This base carries two sliding jaws in a small self-centering vise. Datum: middle of its underside, x along the slide, z up; millimetres.

- Jaws, 55 wide, rest at z = 39 and enter from the ends. Their feet are 30.98 wide down to z = 30.49, 35.8 wide to 21.49, and 30 wide to 19.3.
- Each foot pulls upward with up to 3.5 kN a side, 50,000 times.
- A 16 diameter spindle runs along x at z = 29.5.
- Its round-ended support, 24 x 6.99, stands at z = 15.5 and pushes along x with 4 kN. Its M4 screws at y = ±8.5 reach z = 9.5.
- M4 x 8 stop screws: (30.5, 11.6) and (-30.5, -11.6), heads seated at z = 17.
- Pallet: M4 cap screws at (±30.5, ±22), heads below the jaws; key 20 wide, 4 high, along x.
- Toe clamps: noses 12 high, pressing at z = 9.5.
- Footprint limit 85 x 65; 1,500 a year.

The repeated pull under narrow lips decides the material: 42CrMo4, milled from bar, with hardened rails. It is blackened, then ground.

The channel runs right through, so cutters and jaws enter from the ends. It is 31 mm wide between the rails, which leaves the jaws 0.02 mm of side play. The slot below is 36 mm wide; more would thin the wall to the pallet screw holes, which is 1.35 mm at the reliefs. The lips are 8.5 mm thick, with 0.01 mm of play beneath. Reliefs let the grinding wheel reach their undersides, and their roots have a 0.5 mm radius.

The support stands in a seat 26 x 7 mm and 3.5 mm deep, whose flanks take its thrust. Counterbores 2 mm deep hold the stop screws' heads sideways.

Mounting counterbores 5 mm deep sink the screw heads but leave 3.5 mm at the lips' roots. Its 20 mm slot takes the key; grooves 12.5 mm high take toe clamps.

CAD program (FreeCAD, mm):

```python
"""Base."""

import FreeCAD as App
import Part
from FreeCAD import Vector

GRIND = 0.15  # stock on each ground face
RELIEF_DEPTH = 0.4
WHEEL_W = 2.5  # run-outs, which the wheel's rim enters to grind the lips and their roots
ROOT_R = 0.5  # at the loaded roots of the lips
BREAK, DEBURR = 0.5, 0.2  # edge chamfers
LENGTH, WIDTH, HEIGHT, CORNER = 75, 55, 39, 1.5
CHANNEL_W, LIP_Z = 31, 30.5
SLOT_W, LEDGE_Z = 36, 21
FLOOR_W, FLOOR_Z = 30.5, 19
GROOVE_Z, GROOVE_H, GROOVE_DEPTH = 9.5, 12.5, 2  # for toe clamps
KEY_W, KEY_DEPTH = 20, 5  # ISO 286 20 H7, for a locating key
BOLTS_X, BOLTS_Y, BOLT_BORE = 61, 44, 8  # counterbores for ISO 4762 M4
BOLT_BORE_DEPTH, M4_CLEAR = 5, 4.5
M4 = 4
M4_PITCH = 0.7
M4_DEPTH = 7.6
M4_DRILLED = 9
NECK_L = 7
SUPPORT_W = 24
SEAT_W, SEAT_DEPTH = SUPPORT_W + 2, 3.5  # a keyseat, ISO 286 7 H7; its flanks run past the support's flats
SEAT_Z = FLOOR_Z - SEAT_DEPTH
SCREWS_Y = 17
LIMIT_X = 30.5
LIMIT_Y = 11.6
LIMIT_BORE, LIMIT_SUNK = 7.2, 2
LIMITS = [(s * LIMIT_X, s * LIMIT_Y) for s in (-1, 1)]
TAPPED = LIMITS + [(0, s * SCREWS_Y / 2) for s in (-1, 1)]
X, Y, Z = Vector(1, 0, 0), Vector(0, 1, 0), Vector(0, 0, 1)


def bar(width, low, high, y=0):
    """A box over the whole length, centred on y, between two heights."""
    return Part.makeBox(LENGTH, width, high - low, Vector(-LENGTH / 2, y - width / 2, low))


def counterbore(x, y, z, diameter, bore, bore_depth, depth):
    """A cutter for a counterbored hole that goes down from height z."""
    top = Vector(x, y, z)
    hole = Part.makeCylinder(diameter / 2, depth, top, -Z)
    return hole.fuse(Part.makeCylinder(bore / 2, bore_depth, top, -Z))


def edges_along(body, axis):
    """The straight edges parallel to an axis."""
    found = []
    for e in body.Edges:
        span = e.Vertexes[-1].Point - e.Vertexes[0].Point
        if abs(abs(span.dot(axis)) - e.Length) < 1e-6:
            found.append(e)
    return found


def long_edges(body, y, *heights):
    """The lengthwise edges at -y and y, at the given heights."""
    return [
        e
        for e in edges_along(body, X)
        if abs(abs(e.CenterOfMass.y) - y) < 0.01 and any(abs(e.CenterOfMass.z - z) < 0.01 for z in heights)
    ]


def outer_edges(body):
    """The edges of the bottom and top faces."""
    return [e for e in body.Edges if any(abs(e.CenterOfMass.z - z) < 0.001 for z in (0, HEIGHT))]


base = bar(WIDTH, 0, HEIGHT)
base = base.makeChamfer(CORNER, edges_along(base, Z))

# channel with its T-slot
for width, low, high in (FLOOR_W, FLOOR_Z, LEDGE_Z), (SLOT_W, LEDGE_Z, LIP_Z), (CHANNEL_W, LIP_Z, HEIGHT):
    base = base.cut(bar(width, low, high))
base = base.removeSplitter()
channel = [e for e in edges_along(base, Z) if abs(e.CenterOfMass.y) < SLOT_W / 2 + BREAK]
floor_ends = [e for e in edges_along(base, Y) if abs(e.CenterOfMass.z - FLOOR_Z) < 0.01]
base = base.makeChamfer(BREAK, channel + floor_ends)
base = base.makeChamfer(DEBURR, long_edges(base, CHANNEL_W / 2, LIP_Z))

# key slot and clamping grooves
base = base.cut(bar(KEY_W, 0, KEY_DEPTH))
for y in (-WIDTH / 2, WIDTH / 2):
    base = base.cut(bar(2 * GROOVE_DEPTH, GROOVE_Z, GROOVE_Z + GROOVE_H, y))

# reliefs under the lips
relief_h = WHEEL_W + ROOT_R - GRIND
base = base.cut(bar(SLOT_W + 2 * RELIEF_DEPTH, LIP_Z - relief_h, LIP_Z)).removeSplitter()
base = base.makeFillet(ROOT_R, long_edges(base, SLOT_W / 2 + RELIEF_DEPTH, LIP_Z))

base = base.makeChamfer(BREAK, outer_edges(base))
base = base.makeChamfer(DEBURR, long_edges(base, WIDTH / 2, GROOVE_Z, GROOVE_Z + GROOVE_H))

# mounting holes
for x in (-BOLTS_X / 2, BOLTS_X / 2):
    for y in (-BOLTS_Y / 2, BOLTS_Y / 2):
        base = base.cut(counterbore(x, y, HEIGHT, M4_CLEAR, BOLT_BORE, BOLT_BORE_DEPTH, HEIGHT))
base = base.makeChamfer(DEBURR, [e for e in outer_edges(base) if isinstance(e.Curve, Part.Circle)])

# seat for the support
r = NECK_L / 2
y = SEAT_W / 2 - r
seat = Part.Wire(
    [
        Part.LineSegment(Vector(r, -y, SEAT_Z), Vector(r, y, SEAT_Z)).toShape(),
        Part.Arc(Vector(r, y, SEAT_Z), Vector(0, y + r, SEAT_Z), Vector(-r, y, SEAT_Z)).toShape(),
        Part.LineSegment(Vector(-r, y, SEAT_Z), Vector(-r, -y, SEAT_Z)).toShape(),
        Part.Arc(Vector(-r, -y, SEAT_Z), Vector(0, -y - r, SEAT_Z), Vector(r, -y, SEAT_Z)).toShape(),
    ]
)
base = base.cut(Part.Face(seat).extrude(Vector(0, 0, SEAT_DEPTH)))

# for the stop screws' heads and thread run-outs
for x, y in LIMITS:
    base = base.cut(counterbore(x, y, FLOOR_Z, M4_CLEAR, LIMIT_BORE, LIMIT_SUNK, SEAT_DEPTH))

# threads for stop and support screws
for x, y in TAPPED:
    base = base.cut(counterbore(x, y, SEAT_Z, M4 - M4_PITCH, M4, M4_DEPTH, M4_DRILLED))

result = base
Part.show(result)
```
